- One of a pair of wheels that guide a rubber track at each end of its ground run. The pair straddles the track's guide horns.
- Datum: the track's middle plane.
- Horns reach from 14 to 30 mm out and stand 22 mm high. The track's edge is at 90 mm.
- A 25 mm axle turns with the wheels. The bearing's inner ring, about 34 mm across, ends at 18.5 mm. Axle head and nut (M20, washer 37 mm) clamp both wheels against it, bearing at 48 mm.
- The bearing sits in an arm between the wheels, whose faces are at 24 mm. The arm's bore is open to 41 mm across at the circlip's lugs, its narrowest place.
- A rubber tyre, 12 mm thick and 38 mm wide, is vulcanised on and brings the diameter to 170 mm.
- Load: 11 kN on the pair in the hardest stop, so 5.5 kN on each wheel.
- Mud, water, stones. 240 a year.

Rubber bonds well to primed aluminium, and 6061 keeps the unsprung mass down. The wheel is round throughout, so it is turned from a billet and then drilled.

The rim is 146 mm across, which leaves 12 mm for the tyre, and runs from 32 to 72 mm, so its inner face clears the horns by 2 mm. A 16 mm web joins it to the hub between 32 and 48 mm. A nose, 32.5 mm across, reaches in to the bearing's ring at 18.5 mm and carries the clamping force straight to it. It bears on only 299 mm², so an M20 nut at its usual 120 kN would press 400 MPa on it, and 6061-T6 yields at 275 MPa. The nut must therefore be tightened to 160 N m and no more, which gives about 40 kN and 134 MPa.

The rim is dished on the outside, so most of the nut sits inside the wheel. The bore is 29.5 mm long; 5.5 kN over 25 × 29.5 mm averages only 7.5 MPa on the axle. Six 16 mm holes pierce the web on a 42 mm radius.

The part in CadQuery (millimetres):

```python
"""Idler wheel."""

import cadquery as cq

IDLER_BEARING = (25, 52, 37)  # sealed double-row taper roller hub unit, C0 50 kN
IDLER_R, ROAD_R, TYRE = 85, 55, 12
WHEEL_IN = 32
WHEEL_WEB = 48
WHEEL_OUT = 72
IDLER_NOSE = IDLER_BEARING[2] / 2
IDLER_HOLES = (6, 42, 16)  # count, circle radius, size


def outline(*corners):
    """A polygon. A third number on a corner rounds it (plus) or chamfers it (minus)."""
    points = [c[:2] for c in corners]
    shape = cq.Sketch().polygon(points + points[:1])
    for x, y, size in (c for c in corners if len(c) > 2):
        corner = shape.reset().vertices(cq.selectors.NearestToPointSelector((x, y, 0)))
        if size > 0:
            corner.fillet(size)
        else:
            corner.chamfer(-size)
    return shape.reset()


def wheel_section(radius, bore, nose):
    rim, hub = radius - TYRE, 0.65 * bore
    dish = rim - (14 if radius > ROAD_R else 9)
    return outline((bore / 2, nose, -0.5), (hub, nose), (hub, WHEEL_IN - 6), (hub + 6, WHEEL_IN), (rim, WHEEL_IN, -1), (rim, WHEEL_OUT, -1), (dish, WHEEL_OUT, -1),
                   (dish - 3, WHEEL_WEB, 3), (bore / 2, WHEEL_WEB, -0.5))


wheel = (
    cq.Workplane("XZ")
    .placeSketch(wheel_section(IDLER_R, IDLER_BEARING[0], IDLER_NOSE))
    .revolve(360, (0, 0, 0), (0, 1, 0))
    .copyWorkplane(cq.Workplane("XY", origin=(0, 0, WHEEL_OUT)))
    .polarArray(IDLER_HOLES[1], 0, 360, IDLER_HOLES[0])
    .hole(IDLER_HOLES[2])
)

result = wheel
```
